- Job: one reduction step in the small greased gearcases of a cleaning robot; the same piece serves wheel, side-brush and roller drives.
- Turns freely on a fixed 2 mm steel pin, the datum axis. Seats at either end leave 9.4 mm along it.
- Driven by a 12-tooth pinion, module 0.6, 20 degrees, profile shift +0.3, 15 mm away. Ratio wanted: 38 to 12.
- Drives a gear of 38 teeth at 15 mm, or of 44 teeth at 16.8 mm, both with shift −0.3. That gear begins 4.5 mm further along the pin than this one and is up to 4.5 mm wide.
- Worst load: the 44-tooth gear delivers 0.4 N m at peak, 0.2 N m in steady running.
- Up to 3,000 rpm in the first step.
- The case leaves a radius of 12.5 mm. Where this piece drives the 44-tooth gear, that gear's shaft, 9.5 mm thick, runs past the 38-tooth wheel and leaves 12 mm.
- 140,000 a year.

The ratio and the two centre distances fix a 38-tooth wheel and a 12-tooth pinion. I mould them as one piece in acetal, which slides well on steel and needs no second operation.

Twelve teeth would be undercut without a shift of about 1 - 12/17 = 0.29, so the pinion takes +0.3 and the wheel −0.3. Each tooth is 0.08 mm thin, which gives 0.16 mm of backlash per mesh for moulding scatter and warmth.

At peak the tooth force is 0.4 / 0.0132 = 30 N. On 4.5 mm of width, with a form factor near 0.3, the root sees 30 / (4.5 x 0.6 x 0.3) = 37 MPa. Acetal bears that for short peaks, and steady running is half of it, but only with rounded roots. Sharp corners there can double the peak to some 74 MPa, over acetal's yield of about 65 MPa. So every root has a round of 0.15 mm, a quarter of the module. That leaves a stress factor of about 1.4, and 37 x 1.4 = 52 MPa at peak; the mating tips stop 0.15 mm short of the root, so they clear it.

The wheel is 4 mm wide, which leaves 0.5 mm to the next gear. Its tips reach a radius of 11.8 mm and clear the shaft of the 44-tooth gear by 0.2 mm. The whole piece is 9 mm long, with 0.4 mm of end play. A 2 mm deep hollow in the back leaves web and rim about 2 mm thick, so the wheel shrinks evenly and stays round. The bore is 2.1 mm.

The part in CadQuery (millimetres):

```python
"""Acetal cluster."""

from math import acos, cos, pi, radians, sin, tan
import cadquery as cq

DRAFT = 1
MODULE, SHIFT, BACKLASH = 0.6, 0.3, 0.08
ROOT_ROUND = 0.15  # at the foot of each tooth, below the reach of the mating tips
PINION = 12
WHEEL = 38
FACE = 4
STAGE = 4.5
GEAR_POCKET = 2
PIN_D = 2


def slope(angle):
    return tan(radians(angle))


def peg(z0, z1, d):
    """A round boss or hole, d across at z0, that narrows toward z1."""
    high = abs(z1 - z0)
    return cq.Solid.makeCone(d / 2, d / 2 - high * slope(DRAFT), high, cq.Vector(0, 0, z0), cq.Vector(0, 0, z1 - z0))


def teeth(count, shift):
    """The outline of an involute spur gear with one tooth on +x."""
    pitch_r = MODULE * count / 2
    base, tip, root = pitch_r * cos(radians(20)), pitch_r + MODULE * (1 + shift), pitch_r - MODULE * (1.25 - shift)
    mid = (max(base, root) + tip) / 2

    def at(r, side, k):
        pressure = acos(min(base / r, 1))
        half = (MODULE * (pi / 2 + 2 * shift * slope(20)) - BACKLASH) / 2 / pitch_r + slope(20) - radians(20) - tan(pressure) + pressure
        return r * cos(2 * pi * k / count + side * half), r * sin(2 * pi * k / count + side * half)

    outline = cq.Workplane("XY").moveTo(*at(root, -1, 0))
    for k in range(count):
        outline = outline.threePointArc(at(mid, -1, k), at(tip, -1, k)).lineTo(*at(tip, 1, k))
        outline = outline.threePointArc(at(mid, 1, k), at(root, 1, k))
        if k < count - 1:
            outline = outline.lineTo(*at(root, -1, k + 1))
    sharp = cq.Face.makeFromWires(outline.close().val())
    return sharp.fillet2D(ROOT_ROUND, [v for v in sharp.Vertices() if v.Center().Length < pitch_r]).outerWire()


wheel = cq.Workplane("XY").add(teeth(WHEEL, -SHIFT)).toPending().extrude(FACE)
pinion = cq.Workplane("XY").add(teeth(PINION, SHIFT)).toPending().extrude(2 * STAGE - FACE)
pocket = cq.Workplane(obj=peg(-1, GEAR_POCKET, 17)).cut(peg(3, -2, 5.2))

gear = wheel.union(pinion.translate((0, 0, FACE))).cut(pocket)
gear = gear.cut(cq.Workplane("XY", origin=(0, 0, -1)).circle((PIN_D + 0.1) / 2).extrude(11))

result = gear
```
